We need a cover that keeps fingers and shoes away from a driven wheel and its chain. It closes an arch in the vehicle's 4 mm side wall from inside, and comes off for wheel changes.

Measure from the axle's line and the floor. The arch's half-width is 98 mm at height 35, 80 at 108 and 35 at its top, 145. The wall has countersunk M4 holes at (±108, 50) and (±70, 132), for screws put in from outside. Its inner face is 221 mm from the vehicle's middle; the axle's end comes out to 211 when it rocks. On the vehicle's left side a cable duct behind the cover reaches out to 216, at heights 135 to 137. Nothing may hang below 35.

With the vehicle jacked up, a key must reach a screw 73 to the right of the axle, seen from outside, at height 92. Expect a kick of 250 N. Indoor use, mopped floors. 400 a year.

Only 10 mm lie between the wall and the axle's end, so the cover is a flat plate. At 4 mm of S235 it leaves 6 mm free at the axle and 1 mm at the duct, and is thick enough to tap M4 directly; no nuts stand out behind it.

A 250 N kick at the middle of a 200 mm span gives 12.5 N m. Over a strip 110 mm wide that is about 43 MPa and a third of a millimetre of bending, so the plate stays clear of the axle and the duct.

The outline follows the arch. It is 236 mm wide at the bottom, 20 more than the arch on each side, and narrows to 160 at its top. It ends at 143, which leaves a 2 mm slit under the arch's crown, too small for a finger. A 10 mm hole passes the key. The plate is laser-cut, tapped and powder coated.

The model, in CadQuery:

```python
"""Wheel cover. Keeps fingers from wheel and chain; it drops out behind the side wall.

Seen from outside, x runs to the right from the axle and y up from the floor; z points outward, and the face at z = 4 lies on the wall.
"""

import cadquery as cq

FRAME_T = 4
SKIRT_Z = 35
WHEEL_COVER, WHEEL_COVER_SCREWS = [(118, SKIRT_Z), (118, 70), (80, 143)], [(s * y, z) for s in (-1, 1) for y, z in ((108, 50), (70, 132))]  # behind the arch
WHEEL_D = 150
AXLE_Z = WHEEL_D / 2
MOTOR_Y = 109.61  # the centre distance that 46 links give
GEARHEAD_HOLES = 73.5
TOOL_HOLE = 10  # passes a key
FLOAT_DOWN = 20


def mirrored(half):
    """An outline from its half at +x."""
    return half + [(-x, y) for x, y in reversed(half)]


cover = (
    cq.Workplane("XY")
    .polyline(mirrored(WHEEL_COVER))
    .close()
    .extrude(FRAME_T)
    .edges("|Z")
    .fillet(4)
    .faces(">Z")
    .workplane(origin=(0, 0, FRAME_T))
    .pushPoints(WHEEL_COVER_SCREWS)
    .hole(4)
    .pushPoints([(MOTOR_Y - GEARHEAD_HOLES / 2, AXLE_Z - FLOAT_DOWN + GEARHEAD_HOLES / 2)])
    .hole(TOOL_HOLE)  # for a screw of the gearmotor on the vehicle's other side
)

result = cover
```
